Job: the +y jaw of an air gripper that holds a 3.3 mm steel shank lying along x. Coordinates: x back from the finger's tip, y from the middle between the fingers, z up from the finger's middle plane.

It bolts to a finger 7.95 high whose inner face is at y 10 and outer face at y 15, with M3 threads at x 4 and 12. M3 × 8 cap screws are to end flush outside.

The other jaw brings a tongue, z 12.85 to 19.55 and x 3.5 to 15.5, that reaches y 3.3 from a root at y −2.9. The tongue is notched from z 14.4 to 18.3, down to y 0.4, for the shank. Over it, up to z 21, stands a 115° wedge pointing to +y, with its apex at x 9.5, y 1 and its nose rounded to 1.6. Empty jaws must stop on that wedge, with 3.2 mm left for the shank. Peak grip is 188 N with both jaws on the shank, at the pocket's inner end, in oil mist. We need 500 a year.

Two plates with a slot between them take the tongue. The slot runs from z 12.6 to 19.8, which leaves 0.25 mm on each side of it. Its floor at y 3.6 is the face that presses on the shank, 3.2 mm from the notch's floor. The plates end at y −2.6, 0.3 mm short of the tongue's root, so that only the wedge stops the jaws.

A 115° vee is cut straight down through both plates in one pass. The upper one meets the wedge. The vee's root radius of 1.3 mm is smaller than the wedge's nose, so contact is on the flanks.

The jaw is milled from 450 HB wear steel, since shank and wedge both rub on it, and needs no hardening afterwards. An 8 mm channel with 1.5 mm lips clasps the finger. The screw heads sit in counterbores 2.5 mm deep, which leaves 3 mm of steel under them and brings the ends flush.

The model, in CadQuery:

```python
"""Fork jaw."""

from math import radians, sqrt, tan
import cadquery as cq

EDGE = 0.3  # edge breaks and lead-ins
PIVOT_Y = 12
LEVER_R = 3
FINGER_T = 5
SEAT = FINGER_T - LEVER_R  # from the pivot to the finger's inner face
TIP_HOLE, HOLE_PITCH = 4, 8
M3_CLEAR = 3.4
CAP_HEAD_BORE = 6
JAW_IN, JAW_OUT, JAW_SEAT = 4.5, 11.5, PIVOT_Y - SEAT
JAW_L, COLUMN_X, FOOT_H, CHANNEL_W = 15.5, 3.5, 10.5, 8
BRIDGE_Z, SHOULDER_Z, JAW_TOP, CROWN_Y = 11.2, 16.25, 21, 6.75
FORK_LOW, FORK_HIGH, FORK_FLOOR, FORK_TIP = 12.6, 19.8, 3.6, 2.6
VEE_ANGLE = 115
VEE_APEX = 1
VEE_ROOT_R = 1.3  # the root of the vee is round
JAW_BORE_DEPTH = 2.5
VEE_X = (COLUMN_X + JAW_L) / 2
VEE_SLOPE = tan(radians(90 - VEE_ANGLE / 2))
JAW_HOLES = [TIP_HOLE, TIP_HOLE + HOLE_PITCH]


def vee(apex_r, grow=0):
    """The wedge at which the jaws meet, pointing to +y, in the plane of the crown."""
    apex = VEE_APEX + grow * sqrt(1 + VEE_SLOPE**2)
    half_w = (apex + JAW_OUT) / VEE_SLOPE
    tip = (VEE_X, apex)
    return (
        cq.Sketch()
        .polygon([tip, (VEE_X - half_w, -JAW_OUT), (VEE_X + half_w, -JAW_OUT), tip])
        .vertices(">Y")
        .fillet(apex_r + grow)
        .reset()
    )


def jaw_foot(side):
    """The foot that straddles the lever, on the side y > 0 (1) or y < 0 (-1)."""
    channel = cq.Workplane("XY").box(JAW_L, 2 * (JAW_OUT - JAW_SEAT), CHANNEL_W).translate((JAW_L / 2, side * JAW_OUT, 0))
    inner = cq.Plane(origin=(0, side * JAW_IN, 0), xDir=(1, 0, 0), normal=(0, -side, 0))
    return (
        cq.Workplane("XY")
        .box(JAW_L, JAW_OUT - JAW_IN, FOOT_H)
        .translate((JAW_L / 2, side * (JAW_IN + JAW_OUT) / 2, 0))
        .faces("<Y" if side > 0 else ">Y")
        .edges("<X or <Z")
        .chamfer(EDGE)
        .cut(channel)
        .copyWorkplane(cq.Workplane(inner))
        .pushPoints([(x, 0) for x in JAW_HOLES])
        .cboreHole(M3_CLEAR, CAP_HEAD_BORE, JAW_BORE_DEPTH)
    )


foot = jaw_foot(1)
jaw = (
    cq.Workplane("YZ", origin=(COLUMN_X, 0, 0))
    .polyline([
        (JAW_IN, FOOT_H / 2), (JAW_OUT, FOOT_H / 2), (JAW_OUT, SHOULDER_Z), (CROWN_Y, SHOULDER_Z), (CROWN_Y, JAW_TOP), (-FORK_TIP, JAW_TOP),
        (-FORK_TIP, FORK_HIGH), (FORK_FLOOR, FORK_HIGH), (FORK_FLOOR, FORK_LOW), (-FORK_TIP, FORK_LOW), (-FORK_TIP, BRIDGE_Z), (JAW_IN, BRIDGE_Z),
    ])
    .close()
    .extrude(JAW_L - COLUMN_X)
    .faces(">Z")
    .edges("not <Y")
    .chamfer(EDGE)
)

# Vee through both plates, its upper edge broken
vee_cut = cq.Workplane("XY", origin=(0, 0, BRIDGE_Z)).placeSketch(vee(VEE_ROOT_R)).extrude(JAW_TOP - BRIDGE_Z)
vee_break = (
    cq.Workplane("XY", origin=(0, 0, JAW_TOP - EDGE))
    .placeSketch(vee(VEE_ROOT_R), vee(VEE_ROOT_R, EDGE).moved(cq.Location(cq.Vector(0, 0, EDGE))))
    .loft(ruled=True)
)

result = jaw.cut(vee_cut).cut(vee_break).union(foot)
```
